This part carries a resin-filled 20 A wind charge controller on a flat panel and spreads its heat. Datum: centre of the underside, Z up.

- Panel: four M4 screws at X ±43, Y ±24, heads 8 mm across.
- Cover: outside 76 mm in X, 100 mm in Y. Four M3 countersunk screws rise into it at X ±29.5, Y ±45.5; its bosses end at Z 6.5. Heads must not stand proud of the underside.
- Board: four standoffs seated at Z 6.5, at X ±29.5, Y ±36.5, with M3 studs 6 mm long.
- Thyristor: seat at Z 4.5, M3 x 6 screw at X 18, Y 7.9, with 2.35 mm clamped under its head. It gives off about 55 W for less than a second, then about 5 W.
- Rubber lead seal: flat seat at Z 4.5, X −25.5 to 23.5, at the −Y end.
- Steady heat 9 W; outdoors, IP67.
- Panel space 110 x 115 mm.
- 20,000 a year.

All the seats run the full length at constant heights, so one extruded section gives them without milling. Aluminium 6063-T6 extrudes well and conducts the heat; black anodising protects it outdoors.

The section has three levels. The flanges are 3.5 mm thick and reach 96 mm overall, which leaves 10 mm beside the cover for the M4 heads. The floor is 4.5 mm, so the thyristor's screw finds 3.65 mm of thread and still ends 0.85 mm short of the underside. Two rails rise to 6.5 mm. They take the 6 mm studs, which would poke out into the panel if the floor ran through at 4.5 mm.

All holes are drilled from below in one set-up: 4.5 mm for M4, five tapped M3, and four of 3.4 mm countersunk to 6.8 mm, so that the heads lie flush. The nine inside the cover go right through. The five tapped ones need thread sealant; the four countersunk ones have no thread to seal, so the cover's bosses must be bedded in sealant on the rails. Profile corners are rounded to 0.5 mm for the extrusion die.

The model, in OpenSCAD:

```openscad
// Base.

$fn = 96;

M3 = 3;
M3_CLEAR = 3.4;
M3_SINK = 6.8;
LENGTH = 100;
WIDTH = 96;
FLANGE_T = 3.5;
FLOOR_T = 4.5;
PROFILE_R = 0.5;
RAIL_IN = 25.5;
RAIL_OUT = 35.5;
RAIL_TOP = 6.5;
RAIL_SLOPE = 10;
FIXING_D = 4.5;  // ISO 273 medium holes for M4
FIXING_X = 86;
FIXING_Y = 48;
SCREW_X = 29.5;  // line of the screws in each rail
BOSS_Y = 45.5;
DEVICE_X = 18;
DEVICE_Y = -8;
LEG_REACH = 3.2;
TAB_HOLE_Y = LEG_REACH + 12.7;
BOARD_PITCH = 73;
SIDES = [-1, 1];
FIXINGS = [for (i = SIDES, j = SIDES) [i * FIXING_X / 2, j * FIXING_Y / 2]];
COVER_SCREWS = [for (i = SIDES, j = SIDES) [i * SCREW_X, j * BOSS_Y]];
BOARD_SCREWS = [for (i = SIDES, j = SIDES) [i * SCREW_X, j * BOARD_PITCH / 2]];
TAB_SCREW = [DEVICE_X, DEVICE_Y + TAB_HOLE_Y];
eps = 0.01;

// Rounds every corner of a profile, outer and inner.
module round_corners(r) {
    offset(r = -r) offset(delta = r)
        offset(r = r) offset(delta = -r)
            children();
}

// The extrusion: two flanges, two rails, and the floor between them.
module base_section() {
    rail_top_x = RAIL_OUT - (RAIL_TOP - FLANGE_T) * tan(RAIL_SLOPE);
    round_corners(PROFILE_R)
        difference() {
            union() {
                translate([-WIDTH / 2, 0])
                    square([WIDTH, FLANGE_T]);
                polygon([
                    [-RAIL_OUT, FLANGE_T],
                    [RAIL_OUT, FLANGE_T],
                    [rail_top_x, RAIL_TOP],
                    [-rail_top_x, RAIL_TOP]
                ]);
            }
            translate([-RAIL_IN, FLOOR_T])
                square([2 * RAIL_IN, RAIL_TOP]);
        }
}

module hole(d) {
    translate([0, 0, -eps])
        cylinder(h = RAIL_TOP + 2 * eps, d = d);
}

// Clearance hole, countersunk at 90 degrees from the underside.
module countersunk_hole() {
    hole(M3_CLEAR);
    translate([0, 0, -eps])
        cylinder(h = M3_SINK / 2 + eps, r1 = M3_SINK / 2 + eps, r2 = 0);
}

difference() {
    rotate([90, 0, 0])
        linear_extrude(height = LENGTH, center = true)
            base_section();
    for (p = FIXINGS)
        translate(p) hole(FIXING_D);
    for (p = concat([TAB_SCREW], BOARD_SCREWS))  // tapped
        translate(p) hole(M3);
    for (p = COVER_SCREWS)
        translate(p) countersunk_hole();
}
```
